A toy car's two rear fins need a top plate that ties them together and looks like a spoiler. It is the car's highest part, so it's where a child's hand lands: allow 50 N straight down, midway between the fins.

Datum is the car's centre line, midway between the axles, with y rearward. The fins are 3 mm thick, with their middles at x = ±21.5. Their flat tops run from y = 36.5 to 47, each with a tab 6.5 mm long and 3.5 mm high at y = 41.5. Below, a gear between x = -10 and -4 reaches from y = 36 to 62, and pupils should see some of it from above. The solar panel ends at y = 10 and shouldn't be covered. Stay within x = ±50 and y = 67. We make 20,000 a year, with a new outline each year.

The hand sets the size. Between the fins' inner faces the plate spans 40 mm, so 50 N in the middle bends it with 50 x 40 / 4 = 500 N mm. A strip of 3 mm MDF, 20 mm wide, takes that at 17 MPa; the board bears about 23. I laser-cut it, since the outline won't last long enough for a tool.

The strip runs from y = 29.5 to 49.5. This keeps it about 20 mm behind the panel and leaves the rear 12.5 mm of the gear in view. Outside the fins the plate grows two ears back to y = 59, for the look, and is 83 mm wide in all.

The slots are 6.4 x 3 mm, 0.1 mm tight on the tabs, which stand 0.5 mm proud. They leave 13.6 mm of board beside them, so a hard push on an outer corner is the weak case.

The part in CadQuery (millimetres):

```python
"""Spoiler."""

from math import hypot
import cadquery as cq

T = 3  # MDF, measured for each batch
TAB_TIGHT = 0.1  # a slot is so much shorter than its tab; a trial cut sets the kerf offset to hold this
WALL_X = 21.5  # middle of the board
SPOILER_W, SPOILER_R = 83, 9
SPOILER_FRONT, SPOILER_REAR, EAR_REAR = 29.5, 49.5, 59
EAR_ROOT_X, EAR_TIP_X = 26, 31.5
EAR_BLEND_R, EAR_TIP_R = 3, 1
FIN_TAB_L, FIN_TAB_Y = 6.5, 41.5


def corners(plate, *points):
    """The plate's upright edges that lie at these points."""
    return plate.edges("|Z").filter(
        lambda e: any(hypot(e.Center().x - x, e.Center().y - y) < 0.01 for x, y in points)
    )


def both_sides(*points):
    return [(side * x, y) for x, y in points for side in (1, -1)]


def slots_cutter(tab_length, y):
    """The two slots by which a plate sits on the walls."""
    return (
        cq.Workplane("XY")
        .pushPoints(both_sides((WALL_X, y)))
        .rect(T, tab_length - TAB_TIGHT)
        .extrude(T)
    )


front, tip = (SPOILER_W / 2, SPOILER_FRONT), (SPOILER_W / 2, EAR_REAR)
ear, root = (EAR_TIP_X, EAR_REAR), (EAR_ROOT_X, SPOILER_REAR)
half = [front, tip, ear, root]
slots = slots_cutter(FIN_TAB_L, FIN_TAB_Y)

spoiler = cq.Workplane("XY").polyline(half + [(-x, y) for x, y in reversed(half)]).close().extrude(T)
spoiler = corners(spoiler, *both_sides(front)).fillet(SPOILER_R)
spoiler = corners(spoiler, *both_sides(tip)).fillet(EAR_TIP_R)
spoiler = corners(spoiler, *both_sides(ear, root)).fillet(EAR_BLEND_R)

result = spoiler.cut(slots)
```
